This gear keeps the two fingers of an air gripper centred. It turns freely on a fixed 5 mm pin between two racks that slide in opposite directions, 10 mm each. The racks are round 6 mm shafts, each with its axis 9.1 mm from the pin's and its pitch line 2.6 mm nearer to the pin. Their teeth have module 0.5 and a pressure angle of 20 degrees, and both are cut alike. Each may roll a degree or two about its own axis.

The pocket is 15 mm across and 6.2 mm high, with the racks' axes at mid-height. The gear goes in endwise, after the racks. Normally it only balances the fingers; if one piston fails to push, it carries 30 N at the teeth. Grease must last for life. 3,000 a year.

The spacing fixes the pitch radius at 9.1 − 2.6 = 6.5 mm, so module 0.5 gives 26 teeth. The even number puts like against like on opposite sides, as the two identical racks need. The tips reach 14 mm, with 0.5 mm to the pocket's wall.

The teeth are 5 mm wide, more than the 4.5 mm that a round rack offers at its tooth roots. At the pitch line they meet over about 2.9 mm, and 30 N gives 30 / (2.9 × 0.5 × 0.35) = 59 MPa in bending. C45, hobbed and hardened, carries that with ease and resists wear.

The tooth thickness is cut by 0.08 mm, to leave backlash for racks that stand slightly rolled. Chamfered tooth ends help the gear slide in between both racks. Hubs of 10 mm, 0.5 mm high, keep the teeth off the pocket's faces and leave 0.2 mm of end float. The bore is ground to 5.04 mm.

The part in build123d (millimetres):

```python
"""Pinion."""

from math import acos, cos, pi, radians, sin, tan
from build123d import *

PLAY = 0.04  # of running and locating fits
LEAD = 0.3
PIN_D = 5
MODULE, TEETH, PRESSURE_ANGLE, BACKLASH = 0.5, 26, 20, 0.08
PITCH_R, TOOTH_PITCH = MODULE * TEETH / 2, pi * MODULE
PINION_W, HUB_D, HUB_H, TOOTH_LEAD = 5, 10, 0.5, 0.4
PINION_L = PINION_W + 2 * HUB_H
BASE = (Align.CENTER, Align.CENTER, Align.MIN)


def half_section(*points):
    """The sketch that a round feature is revolved from, through points (diameter, z)."""
    with BuildSketch(Plane.XZ, mode=Mode.PRIVATE) as half:
        with BuildLine():
            Polyline([(d / 2, z) for d, z in points], close=True)
        make_face()
    return half.sketch


base_r, root_r, tip_r = PITCH_R * cos(radians(PRESSURE_ANGLE)), PITCH_R - 1.25 * MODULE, PITCH_R + MODULE

def involute(r):
    return tan(acos(base_r / r)) - acos(base_r / r)

def flank(r, way):
    angle = (TOOTH_PITCH / 2 - BACKLASH) / 2 / PITCH_R + involute(PITCH_R) - involute(max(r, base_r))
    return r * cos(angle), way * r * sin(angle)

radii = [base_r + (tip_r - base_r) * k / 4 for k in range(5)]
with BuildSketch(mode=Mode.PRIVATE) as tooth:
    with BuildLine():
        for way in (1, -1):
            Spline([flank(r, way) for r in radii])
        Polyline(flank(base_r, 1), flank(root_r - MODULE, 1), flank(root_r - MODULE, -1), flank(base_r, -1))
        ThreePointArc(flank(tip_r, 1), (tip_r, 0), flank(tip_r, -1))
    make_face()
bore = PIN_D + PLAY
with BuildPart() as pinion:
    with BuildSketch(Plane.XY.offset(HUB_H)):
        Circle(root_r)
        with PolarLocations(0, TEETH):
            add(tooth.sketch)
    extrude(amount=PINION_W)
    # The teeth's ends are chamfered, to slide into both racks.
    small, large = 2 * (tip_r - TOOTH_LEAD), 2 * (tip_r + TOOTH_LEAD)
    revolve(half_section((0, HUB_H), (small, HUB_H), (large, HUB_H + 2 * TOOTH_LEAD), (large, HUB_H + PINION_W - 2 * TOOTH_LEAD), (small, HUB_H + PINION_W),
                         (0, HUB_H + PINION_W)), Axis.Z, mode=Mode.INTERSECT)
    Cylinder(HUB_D / 2, PINION_L, align=BASE)
    Hole(bore / 2)
    chamfer([e for e in pinion.edges().filter_by(GeomType.CIRCLE) if e.radius < bore / 2 + PLAY], LEAD)

result = pinion.part
```
